Through the long slot in an instrument's cover, users see the front of a moving carriage. This piece closes that view and carries a status lamp.

Datum: axis of the round arm that comes out through it (x right, z up).
- The carriage's flat face spans x -33 to 43 at z ±20. It rises to z 51 as far as x 28. A lug from x -20 to 10 goes down to z -70. M3 threads are at (-27, 24), (22, 24), (-14, -28) and (4, -28).
- The cover's back is 4 mm in front of that face and must not be touched in normal travel.
- Arm: 25.4 diameter.
- A flag 8 wide and 1 thick passes at x 28.5, z 0.
- A 2.5 mm key must reach screws at (-15.5, 15.5) and (15.5, -15.5).
- Lamp: 6.4 panel hole at (35, 9.5), head 0.6 proud.

In normal use it bears only its own weight; a hand on the arm may press it against the cover. Acid fumes; 800 a year.

Four millimetres of room decides this part. A flat sheet 2.5 thick leaves 1.5 to the cover, and 0.9 over the lamp's head. Screw heads must not use up that gap, so the four holes are countersunk; a countersink for M3 is about 1.7 deep and fits in the sheet.

The sheet is aluminium 5052-H32, laser cut and powder coated against the fumes. No fold is needed. The outline is 76 wide from z 51 down to -41, with a tongue over the lug to -70. Corners are rounded to 3.

The arm's hole is 26.2, which leaves 0.4 all round. The flag gets a slit of 16 x 2.5, so it passes without touching even if it sits a little off. Two 6 mm holes let the key through. All openings are cut in the same laser job.

CAD program (OpenSCAD, mm):

```openscad
// Face plate. x and z are from the arm's axis, y to the rear from the cover's outer face.

$fn = 96;
eps = 0.01;

SHEET = 2.5;
SEAM = 0.4;
SUNK_HEAD = 6.7;
FACE_Y = 4;
FACE_LEFT = -33;
FACE_RIGHT = 43;
FACE_LOW = -41;
CARRIAGE_Y = FACE_Y + SHEET;
TOP_LUG_Z = 51;
NUT_LUG_LEFT = -20;
NUT_LUG_RIGHT = 10;
NUT_LUG_Z = -70;
FLAG_X = 29;
SLIT_L = 16;
SLIT_H = 2.5;
LAMP_AT = [35, 9.5];
LAMP_HOLE = 6.4;
FACE_SCREWS = [[-27, 24], [22, 24], [-14, -28], [4, -28]];
NEMA17_PITCH = 31;  // NEMA 17
NEMA17_HOLES = [for (p = [[-1, 1], [1, -1]]) p * NEMA17_PITCH / 2];
ARM_D = 25.4;
CLEAR_3 = 3.4;
MOTOR_KEY_HOLE = 6;
CORNER_R = 3;

module rectangle(u0, u1, v0, v1) {
    translate([u0, v0]) square([u1 - u0, v1 - v0]);
}

// Rounds both the outer and the inner corners.
module rounded(r) {
    offset(r = -r) offset(r = 2 * r) offset(delta = -r) children();
}

module slot(length, height) {
    hull()
        for (side = [-1, 1])
            translate([side * (length - height) / 2, 0]) circle(d = height);
}

// Screw hole along z, with its head sunk in the face at z = 0.
module countersink() {
    depth = (SUNK_HEAD - CLEAR_3) / 2;
    translate([0, 0, -eps])
        cylinder(r1 = SUNK_HEAD / 2 + eps, r2 = CLEAR_3 / 2, h = depth + eps);
    translate([0, 0, -eps])
        cylinder(d = CLEAR_3, h = SHEET + 2 * eps);
}

module outline() {
    difference() {
        rounded(CORNER_R) {
            rectangle(FACE_LEFT, FACE_RIGHT, FACE_LOW, TOP_LUG_Z);
            rectangle(NUT_LUG_LEFT, NUT_LUG_RIGHT, NUT_LUG_Z, 0);
        }
        circle(r = ARM_D / 2 + SEAM);
        for (at = NEMA17_HOLES)
            translate(at) circle(d = MOTOR_KEY_HOLE);
        translate([FLAG_X, 0]) slot(SLIT_L, SLIT_H);
        translate(LAMP_AT) circle(d = LAMP_HOLE);
    }
}

module plate() {
    difference() {
        translate([0, CARRIAGE_Y, 0])
            rotate([90, 0, 0])
                linear_extrude(height = SHEET) outline();
        for (at = FACE_SCREWS)
            translate([at[0], FACE_Y, at[1]])
                rotate([-90, 0, 0]) countersink();
    }
}

plate();
```
